We need 300 floors a year for an indoor switchgear panel, 800 mm wide, 1450 mm deep and about 700 kg, in damp substations.

Datum: middle of the width (x), frame front (y), underside (z).
- Side sheets: inner faces at x ±398, with five 5 mm holes a side at z 20, y 420, 720, 840, 1120 and 1400. Their rear lips leave 710 mm between them.
- Door posts stand on the floor outside x ±328; their lips end at y 360.
- M12 foundation bolts: x ±315, y 420 and 1300.
- Power cables: opening 530 × 450 mm centred at y 980, closed by a plate held at x ±281, y 755, 980 and 1205.
- Control cables: from the left side sheet to x -350, y 85 to 315.
- M6 threads from above: earth feet at x ±280, y 662; heater at x 40 and 220, y 540.
- The lower door's seal meets a face at y 0, z 11 to 19. The rear cover starts at z 10; its M10 switch sits at x 335, z 22.

The floor has to lie flat on its foundation and still join the side sheets, so it is a pan with all its flanges turned up. It is laser-cut and folded from 2 mm galvanised DX51D, which needs no paint in a damp room.

The flanges are 35 mm high. The front one gives the door seal its face and is 655 mm long, 0.5 mm short of each post. The rear one is 709 mm, to pass between the side sheets' lips. The side flanges start at y 365, behind the posts' lips, and carry the five rivet holes.

The foundation slots are 14 × 24 mm, long side front to back, so an M12 bolt may stand 6 mm off along the depth and 1 mm across. The control cables get a notch open to the left edge.

Ten 6 mm holes take pressed-in M6 studs for the cable plate, earth feet and heater. Nobody can hold a bolt head from below once the panel stands. A 10.4 mm hole in the rear flange takes the cover switch.

The model, in OpenSCAD:

```openscad
// Floor.

$fn = 96;

WIDTH = 800;
DEPTH = 1450;
T = 2;
BEND = 2 * T;
HALF = WIDTH / 2;
INNER = HALF - T;
FLAT = INNER - BEND;  // where the side flanges of a full-width pan begin
LIP = 35;             // a riveted flange,
LIP_HOLE = 20;        // and its row of holes
REAR_LIP = 45;
OPENING = 328;        // half the width between the posts
POST_DEPTH = 330;
LAP = 32;
COVER_RISE = 20;
COVER_SWITCH_X = 335;
COVER_SWITCH_Z = 22;
COVER_BUSH = 10;
ANCHOR_X = 315;
ANCHOR_Y = [420, 1300];
ANCHOR_SLOT = [24, 14];
CABLE_HOLE = [530, 450];
CABLE_HOLE_Y = DEPTH + COVER_RISE - 490;
WIRE_NOTCH = [50, 230];
WIRE_NOTCH_Y = 200;
HEATER_AT = [130, 540];
HEATER_PITCH = 180;
EARTH_X = 280;
EARTH_Y = 690;
RIVET_HOLE = 5;
STUD_HOLE = 6;
eps = 0.01;

RIGHT = [1, 0];
LEFT = [-1, 0];
REAR = [0, 1];
FRONT = [0, -1];

FLOOR_RIVETS = [420, 720, 840, 1120, 1400];
GLAND_STUDS = [
    for (side = [-1, 1], k = [-1, 0, 1])
        [side * (CABLE_HOLE[0] + LAP) / 2, CABLE_HOLE_Y + k * CABLE_HOLE[1] / 2]
];
HEATER_STUDS = [for (side = [-1, 1]) HEATER_AT + [side * HEATER_PITCH / 2, 0]];
EARTH_STUDS = [for (side = [-1, 1]) [side * EARTH_X, EARTH_Y - 28]];

function about(middle, size) = [middle - size / 2, middle + size / 2];

function arc(centre, r, from, to, steps = 24) = [
    for (k = [0 : steps])
        let (a = from + (to - from) * k / steps)
            centre + r * [cos(a), sin(a)]
];

module centred(size, radius, middle) {
    translate(middle)
        offset(r = radius) offset(delta = -radius)
            square(size, center = true);
}

// A slot along y.
module slot(length, width) {
    hull()
        for (side = [-1, 1])
            translate([0, side * (length - width) / 2])
                circle(d = width);
}

// The section of a folded edge, with its outer face at x = 0.
module folded(height, t) {
    centre = [-2 * t, 2 * t];
    polygon(concat(
        [[-3 * t, 0]],
        arc(centre, 2 * t, -90, 0),
        [[0, height], [-t, height]],
        arc(centre, t, 0, -90),
        [[-3 * t, t]]
    ));
}

// Folds a flange up on the edge that faces edge; place is the coordinate of its outer face.
module flange(edge, place, span, height = LIP, t = T) {
    middle = (span[0] + span[1]) / 2;
    translate(edge[0] != 0 ? [place, middle, 0] : [middle, place, 0])
        rotate([90, 0, atan2(edge[1], edge[0])])
            linear_extrude(height = span[1] - span[0], center = true)
                folded(height, t);
}

module pan() {
    translate([-FLAT, BEND, 0])
        cube([2 * FLAT, DEPTH - 2 * BEND, T]);
    for (edge = [LEFT, RIGHT])
        flange(edge, INNER * edge[0], [POST_DEPTH + LIP, DEPTH - 10]);
    flange(FRONT, 0, about(0, 2 * OPENING - 1));
    flange(REAR, DEPTH, about(0, WIDTH - 2 * REAR_LIP - 1));
}

module floor_openings() {
    centred(CABLE_HOLE, 5, [0, CABLE_HOLE_Y]);
    centred(WIRE_NOTCH, 3, [WIRE_NOTCH[0] / 2 - HALF, WIRE_NOTCH_Y]);
    for (x = [-ANCHOR_X, ANCHOR_X], y = ANCHOR_Y)
        translate([x, y])
            slot(ANCHOR_SLOT[0], ANCHOR_SLOT[1]);
    for (p = concat(GLAND_STUDS, EARTH_STUDS, HEATER_STUDS))
        translate(p)
            circle(d = STUD_HOLE);
}

difference() {
    pan();

    translate([0, 0, -eps])
        linear_extrude(height = T + 2 * eps)
            floor_openings();

    // rivet holes in the side flanges
    for (side = [-1, 1], y = FLOOR_RIVETS)
        translate([side * HALF, y, LIP_HOLE])
            rotate([0, -90 * side, 0])
                cylinder(d = RIVET_HOLE, h = 9);

    // cover switch, in the rear flange
    translate([COVER_SWITCH_X, DEPTH + eps, COVER_SWITCH_Z])
        rotate([90, 0, 0])
            cylinder(d = COVER_BUSH + 0.4, h = T + 2 * eps);
}
```
